- Job: keep a metal seal ring centred on a tube end, in any attitude, until the nut is tight. Single use.
- Datum: the ring's front face, z = 0, with the tube end in front.
- Ring: 0.86 g, 1.6 mm thick. Rim 11.4 mm js7, from z = −0.35 to −1.25, edges chamfered 0.1 mm. Each face is a raised land, 10.0 mm across and 10.2 mm at its foot. Two rim flats, 10.9 mm across, pass leak-test gas, which must get from behind the ring to its front.
- Tube end: 11.4 mm head. Its face closes to z = +0.10.
- Behind: a 12.2 mm nose closes to z = −1.70. Neither face may squeeze this part.
- Outside: a nut of 12.75 mm minor diameter passes over.
- Length: up to 4 mm.
- Push-on force: 30 N at most, by gloved hand.
- 120 °C service, 150 °C bake.
- 100,000 a year. Our moulding needs 0.8 mm walls.

Between head and nut there is 0.675 mm a side, too little for a moulded wall, so I turn this from PCTFE tube with a 0.55 mm wall, 12.4 mm outside. One chucking keeps both bores on one axis.

Both bores are 11.3 mm, 0.1 mm tight on the head and on the ring. That is 0.9% stretch, inside the roughly 1.2% that PCTFE recovers from. The 2.0 mm deep skirt should grip with about 17 N, to be tested.

An inward flange, 10.4 mm in the bore, stops the ring. It is 0.35 mm thick at the root, so it fills the ring's step and ends level with the land, 0.10 mm clear of the tube end. The back rim ends level with the ring's other face for the same reason. The flange's back is coned by 0.1 mm, which lets test gas from the flats pass inward. A 0.25 mm radius leads the skirt onto the head, and a 30° chamfer leads the ring in.

CAD program (CadQuery, mm):

```python
"""Retainer sleeve. Slightly translucent tube, plain outside. Inside, along z from the back rim: entry chamfer, gasket seat, flange, skirt."""

from math import radians, tan
import cadquery as cq

GLAND_HEAD_D = 11.4
GASKET_T = 1.6
STEP_DEPTH = 0.35  # takes the sleeve's flange; in both faces, so that either may lead
RIM_D = 11.4  # js7 after polishing
SLEEVE_D = 12.4  # passes through the fitting's 9/16-18 UNF nut
SLEEVE_L = 3.6
GRIP = 0.1  # stretches skirt and seat by 0.9%
SKIRT_D = GLAND_HEAD_D - GRIP
SEAT_D = RIM_D - GRIP  # JS8; a press fit on the gasket's rim
SEAT_DEPTH = GASKET_T - STEP_DEPTH  # from the back rim to the flange
FLANGE_D = 10.4
FLANGE_T = STEP_DEPTH  # sunk level with the gasket's face, so that the nut's load passes through metal alone
FLANGE_RELIEF = 0.1  # the coned back stops the gasket's rim at its edge and leaves the vent flats open
FLANGE_ROOT_R = 0.1
MOUTH_R = 0.25  # leads the skirt onto the gland
BACK_R = 0.15
ENTRY_L = 0.2  # entry chamfer for the gasket
ENTRY_ANGLE = 30
ENTRY_D = SEAT_D + 2 * ENTRY_L * tan(radians(ENTRY_ANGLE))

flange_front = SEAT_DEPTH + FLANGE_T
back_rim, flange_root = (SLEEVE_D / 2, 0), (SKIRT_D / 2, flange_front)
outer_edge = cq.selectors.RadiusNthSelector(-1)

sleeve = (
    cq.Workplane("XZ")
    .polyline([
        back_rim, (SLEEVE_D / 2, SLEEVE_L), (SKIRT_D / 2, SLEEVE_L),
        flange_root, (FLANGE_D / 2, flange_front), (FLANGE_D / 2, SEAT_DEPTH + FLANGE_RELIEF),
        (SEAT_D / 2, SEAT_DEPTH), (SEAT_D / 2, ENTRY_L), (ENTRY_D / 2, 0),
    ])
    .close()
    .revolve(360, (0, 0, 0), (0, 1, 0))
)
sleeve = sleeve.faces(">Z").edges().fillet(MOUTH_R)
sleeve = sleeve.faces("<Z").edges(outer_edge).fillet(BACK_R)
# the flange's front is the middle one of the three flat faces
sleeve = sleeve.faces("%PLANE").faces(">Z[1]").edges(outer_edge).fillet(FLANGE_ROOT_R)

result = sleeve
```
